Two service hatches in a robot's base are closed by flat panels. Each needs a seal that keeps dust out and stops the panel from rattling beside a fan-cooled controller.

All sizes are centred on the hatch.
- Pocket in the base: 85.6 × 204.6 mm, corners 7.8 mm, 4 mm deep.
- Opening in the pocket's floor: about 67 × 172 mm. Hands and plugs pass through it.
- Panel: aluminium, 84 × 203 mm and 3 mm thick. It must end flush with the base.
- Two M3 screws hold the panel, on the long centre line, 95.5 mm above and below the middle.
- The air inside is warm and dry. No water has to be kept out.
- The seal must survive being opened for service.
- Quantity: 2,000 a year.

A 3 mm panel in a 4 mm pocket leaves 1 mm for the seal. Only two screws, 191 mm apart, press on it, so solid rubber would bow the panel between them. Soft foam closes with little force. I take it 1.5 mm thick, and it is squeezed by a third.

The outline is 85.2 × 204.2 mm, so it drops into the pocket with 0.2 mm to spare all round and needs no other locating. The inner opening is 70 × 175 mm, about 1.5 mm outside the hatch's edge on each side, so the foam isn't caught by hands or plugs. That leaves a band 7.6 mm wide along the sides and 14.6 mm at the ends, where two 7.5 mm holes clear the spacers round the screws.

Foam alone can't stop the panel at 1 mm. Tightened screws would crush it further, and draw the panel's ends in below flush by half a millimetre or so. So each screw passes through a steel spacer 7 mm across and 1 mm thick, on which the panel comes to rest. Round each spacer's hole, 4.25 mm of foam is left toward the inner opening and 2.85 mm toward the outer edge. I ask the base's designer to have the two spacers glued to the pocket's floor, round the screws' threads: left loose, the upper one could drop through the open hatch onto the controller's boards.

It is a flat shape with no detail in its thickness, so it is die-cut from sheet in one stroke.

CAD program (CadQuery, mm):

```python
"""Panel gasket, flat on z = 0. The hatch's centre is at x = 104, y = 120.5."""

import cadquery as cq

PANEL_X = (62, 146)
PANEL_Z = (19, 222)
PANEL_CORNER = 7
SEAM = 0.8
GASKET_FREE = 1.5  # squeezed to 1 under the panel
SPACER_HOLE = 7.5  # clears the spacer round each screw, 7 across and 1 thick, on which the panel rests
PANEL_MID = (sum(PANEL_X) / 2, sum(PANEL_Z) / 2)
PANEL_SCREW_Z = (PANEL_Z[0] + 6, PANEL_Z[1] - 6)
HATCH_X, HATCH_Z = (69, 139), (33, 208)


def oblong(x0, x1, y0, y1, r):
    """A gasket-thick plate with rounded corners, standing on z = 0."""
    return (
        cq.Workplane("XY", origin=((x0 + x1) / 2, (y0 + y1) / 2, 0))
        .rect(x1 - x0, y1 - y0)
        .extrude(GASKET_FREE)
        .edges("|Z")
        .fillet(r)
    )


def panel_outline(grow=0):
    return oblong(PANEL_X[0] - grow, PANEL_X[1] + grow, PANEL_Z[0] - grow, PANEL_Z[1] + grow, PANEL_CORNER + grow)


spacer_holes = (
    cq.Workplane("XY")
    .pushPoints([(PANEL_MID[0], z) for z in PANEL_SCREW_Z])
    .circle(SPACER_HOLE / 2)
    .extrude(GASKET_FREE)
)

gasket = panel_outline(SEAM - 0.2).cut(oblong(*HATCH_X, *HATCH_Z, 8)).cut(spacer_holes)

result = gasket
```
